In a robot's shoulder, a servo drives the arm through a toothed belt. The servo must shift to tension the belt, and this piece carries it.

Datum: the servo's output axis, with x along the belt, away from the arm's shaft.
- Servo case: x -10.25 to 30.75, y ±10.25 mm. It passes through the piece. Its ears have screw holes for M3 at x -14.5 and 35, y ±5.
- The piece lies flat on a 3 mm frame wall. The case passes the wall in a notch, y ±10.75 mm, which runs from x -19.5 to the wall's edge. The wall has slots 4.5 mm wide, giving 2.5 mm of travel each way, at (-13, ±19), (30, ±19) and (0, ±27).
- The last pair is for two M4 studs of a support for the pulley's outer end.
- Belt pull: 150 N.
- The position must be set and locked from the wall's far side.
- Needed: 60 a year.

A flat plate is enough: the servo bolts to it, and the plate slides on the wall. It is laser cut from 3 mm aluminium, 64 x 68 mm, which leaves metal around every hole.

The window is 42 x 21.5 mm, so the servo case has 0.5 mm all round. The four M3 and six M4 holes are tapped in the plate itself. The clamp screws therefore come through the wall's slots from the far side and need no nut held behind them. Three millimetres give an M4 thread about four turns. At a modest 1 kN each, the four clamp screws hold 4 x 1,000 x 0.2 = 800 N by friction, against a belt pull of 150 N.

The studs of the pulley's support screw into the same plate at (0, ±27). The support so moves with the servo, and the two stay in line when the belt is tightened. The threads are tapped in a jig.

The model, in build123d:

```python
"""Servo plate. About the servo's output, with x along the belt, away from the arm's shaft."""

from build123d import *

def square(x, y):
    """Four places, mirrored about both axes."""
    return [(x, y), (-x, y), (-x, -y), (x, -y)]


SHEET = 3  # brackets and plates
SERVO_L = 41
SERVO_W = 20.5
SERVO_MID = -10.25  # the case's middle, from the output, along the servo's own x, which runs against the plate's
SERVO_HOLES = [(SERVO_MID + x, y) for x, y in square(24.75, 5)]
SERVO_WINDOW = (SERVO_L + 1, SERVO_W + 1)
SERVO_PLATE = (64, 68)
SERVO_PLATE_U = 10
SERVO_CLAMPS = [(u, v) for u in (-13, 30) for v in (19, -19)]
STRAP_POSTS = [(0, 27), (0, -27)]
UP = (Align.CENTER, Align.CENTER, Align.MIN)
CUT = Mode.SUBTRACT


def pins(places, d, z0, z1, mode=Mode.ADD, on=Plane.XY):
    """Round bosses or holes from z0 to z1, at places on a plane."""
    with Locations(*[on.location * Pos(x, y, min(z0, z1)) for x, y in places]):
        Cylinder(d / 2, abs(z1 - z0), align=UP, mode=mode)


def oblong(length, width, radius, at=(0, 0)):
    with BuildSketch() as sketch:
        with Locations(at):
            RectangleRounded(length, width, radius)
    return sketch.sketch


SHOULDER_SERVO_HOLES = [(-x, y) for x, y in SERVO_HOLES]

with BuildPart() as plate:
    with BuildSketch():
        add(oblong(*SERVO_PLATE, 6, (SERVO_PLATE_U, 0)))
        add(oblong(*SERVO_WINDOW, 1, (-SERVO_MID, 0)), mode=CUT)
    extrude(amount=SHEET)
    pins(SHOULDER_SERVO_HOLES, 3, 0, SHEET, CUT)  # tapped, as are the next
    pins(SERVO_CLAMPS + STRAP_POSTS, 4, 0, SHEET, CUT)

result = plate.part
```
